- Guards the needle tip at the very front of an airbrush against knocks, without disturbing the spray.
- Datum: the nozzle cap's front shoulder, 5.7 mm across.
- It fixes to a male M3.5 x 0.35 thread on the nozzle cap, from 0.9 to 2.7 mm ahead of the shoulder.
- Ahead of the shoulder, on the axis: nozzle cap's end at 3.0 mm, nozzle's end at 3.3 mm, needle tip at 4.7 mm.
- The user sprays very close to the work. Air that bounces back must escape sideways.
- Taken off and refitted by bare fingers, often wet with paint or thinner.
- 15,000 a year.

The guard only has to outreach the needle, so it is 5 mm long, 0.3 mm past the tip. More length would hold the tool further from the work.

A closed ring would trap rebounding air. Two V cuts across the front, 60° wide and 2.9 mm deep, leave four prongs with open sides. Ahead of the thread the bore opens to 3.7 mm, and the wall at the front is 0.8 mm before the cuts.

The rear 1.6 mm is a 6.3 mm knurled band for wet fingers. Its straight teeth are already in the drawn brass rod, so the lathe turns the rest away and no knurling step is needed. The front tapers from 5.7 to 5.3 mm, carrying on from the nozzle cap's shoulder. Chrome over the brass wipes clean of paint.

CAD program (FreeCAD, mm):

```python
"""Needle cap."""

import FreeCAD as App
import Part
from FreeCAD import Vector
from math import cos, pi, radians, sin, tan


def band(d, start, end, edge=0.2):
    """The corners of a collar with chamfered edges."""
    return [(d - 2 * edge, start), (d, start + edge), (d, end - edge), (d - 2 * edge, end)]


def teeth(count, d, depth):
    """The corners of a knurl's section, before its crests are turned."""
    corners = []
    for k in range(2 * count):
        r = d / 2 + (0.1 if k % 2 == 0 else -depth)
        corners.append((r * cos(pi * k / count), r * sin(pi * k / count)))
    return corners


def slope(angle):
    return tan(radians(angle))


BODY_L = 78
CROWN_L, NOTCH_DEPTH, NOTCH_ANGLE = 5, 2.9, 60
KNURL_COUNT, KNURL_D, KNURL_DEPTH = 20, 6.3, 0.25
CROWN = [(5.3, -CROWN_L), *band(KNURL_D, -1.6, 0, 0.3)]
CROWN_SOCKET = (3.5, 0, -2.7)  # diameter, start, end
CROWN_MOUTH = (3.7, -CROWN_L, -2.7)


def polygon(points):
    """A flat face with the given corners."""
    return Part.Face(Part.makePolygon([*points, points[0]]))


def turned(outline):
    """Revolves an outline about Z."""
    corners = [(0, outline[0][1]), *outline, (0, outline[-1][1])]
    section = polygon([Vector(d / 2, 0, z) for d, z in corners])
    return section.revolve(Vector(0, 0, 0), Vector(0, 0, 1), 360)


def bore(d, start, end):
    return Part.makeCylinder(d / 2, abs(end - start), Vector(0, 0, min(start, end)))


def notch():
    """A V-groove along Y across the open end."""
    half = NOTCH_DEPTH * slope(NOTCH_ANGLE / 2)
    section = polygon([
        Vector(-half, -KNURL_D, -CROWN_L),
        Vector(half, -KNURL_D, -CROWN_L),
        Vector(0, -KNURL_D, NOTCH_DEPTH - CROWN_L),
    ])
    return section.extrude(Vector(0, 2 * KNURL_D, 0))


knurled = polygon(
    [Vector(x, y, -BODY_L) for x, y in teeth(KNURL_COUNT, KNURL_D, KNURL_DEPTH)]
).extrude(Vector(0, 0, 2 * BODY_L))

result = (
    turned(CROWN)
    .cut(bore(*CROWN_MOUTH))
    .cut(bore(*CROWN_SOCKET))
    .common(knurled)
    .cut(notch())
    .cut(notch().rotated(Vector(0, 0, 0), Vector(0, 0, 1), 90))
    .removeSplitter()
)
Part.show(result)
```
